A stepper motor turns the camera head through a toothed belt, and it needs a mount that also lets us tension that belt.

Distances are from the pan axis, y toward the back, x to the side.

- Motor: NEMA 17, 42 mm square, standing on the mount with its shaft down at y = 47.7. Pilot 22 mm; M3 threads on a 31 mm square.
- Four spacers with M4 threads carry the mount at x = ±29, y = 36.7 and 60.7.
- The belt runs about 16 mm below and pulls toward the pan axis, with 60 N at peak torque. The motor must be able to shift 1.5 mm either way along y.
- Other spacers reach y = 24 in front; the housing's wall is at y = 73 behind and x = ±65 at the sides.
- The tilt drive's plate, fitted after the belt, lies 37 mm above the mount and reaches back to y = 26. The motor is 42 mm tall, so it stands just behind that plate's edge.

It sits in a closed, dry housing. One per robot makes 300 a year.

Belt tension is the only adjustment, so the motor is fixed to the plate and the plate slides on its spacers. Four slots, 4.5 mm wide with 3 mm between centres, run along y and give the 1.5 mm each way. The screws' friction then holds against the 60 N.

A flat plate is enough. It is laser-cut from 3 mm 5052-H32, with every hole and slot in the same cut, and needs no coating in a dry housing. The belt's pull, 60 N at 16 mm, bends it with only about 1 N m.

The pilot hole is 22.4 mm, so the pilot drops in with 0.2 mm of play all round, which the belt's adjustment takes up, and four 3.4 mm holes take its screws from below. The plate measures 72 × 43 mm with 4 mm corners. It reaches from y = 26.7 to 69.7, which keeps it clear of the front spacers and the housing over its whole adjustment.

The motor has less room than the plate. Its front is at y = 26.7, so once the tilt drive's plate is on, it can shift only 0.7 mm forward, 0.8 mm short of the need. The belt must therefore be laid on before that plate is fitted, and the tilt drive's plate must come off again for a new belt. Tensioning moves the motor back, away from it, and the mount's four screws lie behind its edge, so a slack belt can be tightened with it on. The 200 mm belt, on 16 and 80 teeth of 2 mm pitch, is tight with the motor at about y = 47.6, which leaves 0.6 mm to the tilt drive's plate.

The model, in CadQuery:

```python
"""Pan motor plate."""

import cadquery as cq

CLEAR = {2.5: 2.9, 3: 3.4, 4: 4.5, 5: 5.5, 6: 6.6}
BELT_TAKE_UP = 3
HEAD_T = 3
PAN_MOTOR_Y = 47.7


def four(x, y):
    return [(x, y), (-x, y), (-x, -y), (x, -y)]


def shifted(spots, x, y):
    return [(u + x, v + y) for u, v in spots]


PAN_POSTS = shifted(four(29, 12), 0, PAN_MOTOR_Y + 1)
PAN_MOTOR_SCREWS = shifted(four(15.5, 15.5), 0, PAN_MOTOR_Y)

plate = (
    cq.Workplane("XY")
    .center(0, PAN_MOTOR_Y + 0.5)
    .rect(72, 43)
    .extrude(HEAD_T)
    .edges("|Z")
    .fillet(4)
)
motor_holes = (
    cq.Workplane("XY")
    .pushPoints([(0, PAN_MOTOR_Y)])
    .circle(22.4 / 2)
    .extrude(HEAD_T)
)
screw_holes = (
    cq.Workplane("XY")
    .pushPoints(PAN_MOTOR_SCREWS)
    .circle(CLEAR[3] / 2)
    .extrude(HEAD_T)
)
# Through a plate that lies on z = 0, for taking up a belt.
post_slots = (
    cq.Workplane("XY")
    .pushPoints(PAN_POSTS)
    .slot2D(BELT_TAKE_UP + CLEAR[4], CLEAR[4], 90)
    .extrude(HEAD_T)
)

result = plate.cut(motor_holes).cut(screw_holes).cut(post_slots)
```
